A toy helicopter's tail rotor spins on a pin fixed in the tail fin. Depths are from the fin's bearing face.

- The rotor's hub is 2.2 thick with a 2.7 bore, which a 0.3 chamfer opens to 3.3 at the outer face. It must spin freely when flicked, with 0.15 of play at each face.
- The fin has a 1.98 hole, 3.0 deep, that grips the pin. Behind it is a clear hole of 2.2, going to 3.7.
- The pin is pushed in from the rotor's side with a simple press. The play must come out right without a gauge.
- A child will tug at the rotor, and neither piece may come off.
- The outer end is in view and must not be sharp.
- Yearly need: 200,000.

The play has to set itself, so the pin has a shoulder. The journal is 2.5 in diameter and 2.5 long, the hub's 2.2 plus 0.15 at each end. Pressing stops when the shoulder meets the fin, because 2.5 won't enter the 1.98 hole.

Below it the shank is 2.0 and 3.5 long. It fills all 3.0 of the gripping hole, and its chamfered tip ends in the clear hole behind. A knurl on this part resists the tug, because a plain shank's 0.02 of interference alone can't be trusted to hold in the fin's ABS. The knurl is diamond, 2.1 over its crests, from 0.3 to 2.8 below the shoulder, so its crests bite 0.06 deep into the wall of the 1.98 hole. The program draws it as a plain band over the crests. Its hold in ABS is still to be proved: on the first moulded fins, rotor and pin must stand a pull of 90 N, the usual toy safety test for a part this wide.

The head is 4 across, which overlaps the 3.3 mouth of the rotor's bore by 0.35 all round. It is 0.7 thick with a bevelled rim, so no sharp edge shows.

Cold heading forms head, journal and shank from 2.5 wire in C10C steel, and the knurl is then rolled on. At 200,000 a year this costs far less than turning, and the finished pin needs no separate washer or spacer.

The part in CadQuery (millimetres):

```python
"""Headed pin, along z. The underside of its head is at 0, and the fin's bearing face at -2.5."""

import cadquery as cq

LEAD = 0.3
PIN_D = 2

TAIL_HUB_T = 2.2
TAIL_JOURNAL_D = 2.5  # the shoulder of the headed pin
ROTOR_PLAY = 0.15
HEADED_L, HEADED_D, HEADED_H, JOURNAL_L = 6, 4, 0.7, TAIL_HUB_T + 2 * ROTOR_PLAY  # the journal's shoulder stops on the fin, and leaves the rotor its play
KNURL_D, KNURL_TOP, KNURL_END = 2.1, -JOURNAL_L - 0.3, -JOURNAL_L - 2.8  # rolled diamond knurl, drawn as a plain band over its crests
HEADED_PIN = [(0, -HEADED_L), (PIN_D / 2 - LEAD, -HEADED_L), (PIN_D / 2, LEAD - HEADED_L),
              (PIN_D / 2, KNURL_END), (KNURL_D / 2, KNURL_END), (KNURL_D / 2, KNURL_TOP), (PIN_D / 2, KNURL_TOP),
              (PIN_D / 2, -JOURNAL_L), (TAIL_JOURNAL_D / 2, -JOURNAL_L), (TAIL_JOURNAL_D / 2, 0),
              (HEADED_D / 2, 0), (HEADED_D / 2, HEADED_H - 0.3), (HEADED_D / 2 - 0.5, HEADED_H), (0, HEADED_H)]

result = cq.Workplane("XZ").polyline(HEADED_PIN).close().revolve(360, (0, 0), (0, 1))
```
